- Job: five keys in one piece for the control panel of an outdoor robot, and the seal between panel and circuit board.
- Datum: the board's top face, z up, mm.
- Five push switches in a row at 19 pitch, their buttons 5 high.
- Panel above: underside at z = 11.8, top at 14.8, with a 12.8 hole over each switch.
- A rib under the panel runs round the row. It covers the band from 17.2 × 93.2 to 19.4 × 95.4 and ends at z = 1.6.
- Pressed by wet or gloved fingers; each key must be felt above the panel.
- Rain enters the key holes and must not reach the switches.
- Yearly need: 20,000.

Water will come through the holes, so the mat must be one closed skin with its seal outside all the switches. Silicone stays soft in frost and is pressed in one piece.

The body is a hood of 16 × 92 with walls 1.5 thick. Round its foot runs a flange 2 thick, which the panel's rib squeezes to 1.6 against the board. That is 20%, enough to seal. The flange reaches 20.8 × 96.8, so the rib stands fully on it.

The hood's roof is 1 thick and lies 0.4 under the panel. A key nearly fills the hood's width, so the side walls must give together with the roof; the feel is to be tested.

Each key is 12 across in its 12.8 hole, narrows upward so that it doesn't rub, and stands 2 above the panel. A plunger under it ends at 5.5, half a millimetre over the switch, so no switch is held pressed.

CAD program (CadQuery, mm):

```python
"""Keypad. A silicone mat; a rib of the panel squeezes its flange onto the circuit board.

The board's top face lies at z = 199.2 here, and the row of keys runs along y at x = -12.
"""

import cadquery as cq

DRAFT = 1.0
WALL = 3.0
KEY_PAD_Z = 214
KEY_X, KEY_PITCH, KEYS, KEY_D = -12, 19, 5, 12
KEY_MAT, KEY_FLANGE = (16, 92), (2, 1.6)  # its flange, free and squeezed
BOARD_T = 1.6
DISPLAY_Z = 197.6


def key_plan(grow=0.0):
    """The mat's rounded outline, grown outward on every side."""
    return (
        cq.Sketch()
        .rect(KEY_MAT[0] + 2 * grow, KEY_MAT[1] + 2 * grow)
        .vertices()
        .fillet(3 + grow)
        .reset()
    )


KEY_PLACES = [(KEY_X, (k - (KEYS - 1) / 2) * KEY_PITCH) for k in range(KEYS)]

z0, z1 = DISPLAY_Z + BOARD_T, KEY_PAD_Z - WALL - 0.4
base = cq.Workplane("XY", origin=(KEY_X, 0, z0))

flange = base.placeSketch(key_plan(2.4)).extrude(KEY_FLANGE[0])
keys = (
    cq.Workplane("XY", origin=(0, 0, z1))
    .pushPoints(KEY_PLACES)
    .circle(KEY_D / 2)
    .extrude(KEY_PAD_Z + 2 - z1, taper=3)
)
cavity = base.placeSketch(key_plan(-1.5)).extrude(z1 - 1 - z0, taper=DRAFT)
plungers = (
    cq.Workplane("XY", origin=(0, 0, z0 + 5.5))
    .pushPoints(KEY_PLACES)
    .circle(4 / 2)
    .extrude(z1 - z0 - 5.5, taper=-5)
)

result = (
    base.placeSketch(key_plan())
    .extrude(z1 - z0, taper=DRAFT)
    .union(flange)
    .union(keys)
    .faces(">Z")
    .edges()
    .fillet(1)
    .cut(cavity)
    .union(plungers)
)
```
